A hand-pushed snow plough has a steel blade that must never touch the paving. Three identical strips behind its lower edge meet the ground instead and wear away. Design the strip.

- The blade's lower flat is 1.5 mm thick and slopes at 32° to the ground. Datum: the middle of the strip's share of the blade's edge.
- Four M5 × 16 square-neck bolts come through the flat 23 mm above the edge, at 30 and 102 mm either side of the datum. Their 5 mm square necks reach 2.5 mm into the strip. Behind it go a 15 mm washer and a lock nut, 7.4 mm together.
- Strips sit side by side at 247 mm pitch.
- Stand out at least 15 mm beyond the steel.
- Ground force: 320 N, possibly all on one strip.
- Wet, salty, −30 to +40 °C; fitted at about 20 °C.
- 60,000 a year.

The strip has to slide on paving, survive frost and be cheap to replace, so it is injection moulded in HDPE. HDPE shrinks far more than steel. From 20 to −30 °C the outer bolts, 102 mm from the middle, see about 102 × 50 × 0.00018 = 0.9 mm. All four holes are therefore slots, 7.5 mm long for a 5 mm neck, which gives 1.25 mm each way. Their 6 mm height still keeps the square necks from turning.

At 246 mm long, neighbours have a 1 mm gap, enough for the 0.9 mm that a strip grows at 40 °C.

It is 60 mm high: 20 mm stands out to wear, and 17 mm lies above the bolt line to back the washers. At 5 mm thick it leaves the nuts full thread on a 16 mm bolt. With 320 N on one strip, bending at the blade's edge is about 5 MPa. All outer edges are rounded to 1.5 mm, and the mould parts at half the thickness.

The model, in CadQuery:

```python
"""Scraper. The origin is on the bolt line, 23 mm above the middle of its share of the blade's edge,
in the face that lies against the steel; y runs up the flat, and z points to the blade."""

import cadquery as cq

NECK_HOLE = 6
NECK_R = 0.6
SCRAPER_L = 246
SCRAPER_T = 5
SCRAPER_R = 1.5
SCRAPER_OUT = 20
BOLT_XS, BOLT_UP = (-102, -30, 30, 102), 23  # in a segment; above the blade's edge
SCRAPER_W, SCRAPER_SLOT = 60, 7.5  # the slots let it shrink in the cold

blade = (
    cq.Workplane("XY", origin=(0, -BOLT_UP - SCRAPER_OUT, -SCRAPER_T))
    .box(SCRAPER_L, SCRAPER_W, SCRAPER_T, centered=(True, False, False))
    .edges()
    .fillet(SCRAPER_R)
)
slots = (
    cq.Workplane("XY")
    .pushPoints([(x, 0) for x in BOLT_XS])
    .rect(SCRAPER_SLOT, NECK_HOLE)
    .extrude(-SCRAPER_T)
    .edges("|Z")
    .fillet(NECK_R)
)

result = blade.cut(slots)
```
